Inside a retracting badge reel this piece stores at least 600 mm of 0.7 mm cord and is driven by a spiral spring; the datum is the centre of its underside, with z up. It turns on a 4 mm plastic post, rests on a 7 mm shoulder at z 0, and has a case bore of 29.75 mm around it and a cover at z 6.5. The spring, of 0.1 x 5 mm strip, needs a space 20 mm across and 5 mm deep, and its outer end is a hook that grips a 1 mm thick edge at radius 10.5 and has a 2 mm tail behind it; the cord ends in a 1.6 mm knot, must not touch the spring or slip past the rim, and may be tugged with 30 N once empty, in a run of 500,000 a year.

Running dry on a plastic post calls for acetal, injection moulded, with two slides for the cord groove. The hub bore is 4.2 mm.

The flanges are 29.2 mm across, which leaves about 0.3 mm to the case, too little for the cord to enter. Between them the groove is 3.8 mm wide on a 25.8 mm floor. Five turns and then three on top hold 677 mm.

The drum behind the groove is a wall 0.9 mm thick, open only at the cord's hole, so the cord never meets steel. Inside it stands a separate 1 mm fence with a 20 mm bore round the spring. The fence has two gaps. The spring's hook grips the end of one and hides its tail between fence and drum; the cord's knot sits in the other, behind a 1 mm hole through the drum. The total height of 6.2 mm leaves 0.3 mm of end play.

The model, in CadQuery:

```python
"""Spool. An unbroken drum for the cord, and inside it a fence round the spring; the hook's tail and the knot lie between the two."""

import math

import cadquery as cq

BORE_R = 14.9
DRAFT = 1  # degrees
POST_D = 4
HUB_PLAY = 0.2
RIM_PLAY = 0.3
SPOOL_H, FLANGE_T = 6.2, 1.2
FLANGE_R, GROOVE_R, CAVITY_R = BORE_R - RIM_PLAY, 12.9, 10
DRUM_BORE, FENCE_T, CORD_HOLE = 12, 1, 1
FENCE_R, FENCE_ARCS = CAVITY_R + FENCE_T / 2, ((-80, 260), (194, 66))  # start and sweep, degrees; one gap takes the spring's hook, the other the knot


def polar(radius, angle, along=0):
    """The point at this radius and angle (degrees), moved along the tangent."""
    a = math.radians(angle)
    return (radius * math.cos(a) - along * math.sin(a), radius * math.sin(a) + along * math.cos(a))


hub, lean = (POST_D + HUB_PLAY) / 2, 0.1
spool = (
    cq.Workplane("XZ")
    .polyline([(hub, 0), (FLANGE_R, 0), (FLANGE_R, FLANGE_T - lean), (GROOVE_R, FLANGE_T), (GROOVE_R, SPOOL_H - FLANGE_T), (FLANGE_R, SPOOL_H - FLANGE_T + lean),
               (FLANGE_R, SPOOL_H), (DRUM_BORE + 0.04, SPOOL_H), (DRUM_BORE, FLANGE_T), (hub, FLANGE_T)])
    .close()
    .revolve(360, (0, 0, 0), (0, 1, 0))
)

inner, outer = FENCE_R - FENCE_T / 2, FENCE_R + FENCE_T / 2
for start, sweep_angle in FENCE_ARCS:
    middle, end = start + sweep_angle / 2, start + sweep_angle
    fence = (
        cq.Workplane("XY", origin=(0, 0, FLANGE_T))
        .moveTo(*polar(outer, start))
        .threePointArc(polar(outer, middle), polar(outer, end))
        .threePointArc(polar(FENCE_R, end, FENCE_T / 2), polar(inner, end))
        .threePointArc(polar(inner, middle), polar(inner, start))
        .threePointArc(polar(FENCE_R, start, -FENCE_T / 2), polar(outer, start))
        .close()
        .extrude(SPOOL_H - FLANGE_T, taper=DRAFT / 2)
    )
    spool = spool.union(fence)

# cord hole
cord_hole = cq.Workplane("XZ").center(0, SPOOL_H / 2).circle(CORD_HOLE / 2).extrude(FLANGE_R)
spool = spool.cut(cord_hole)

result = spool
```
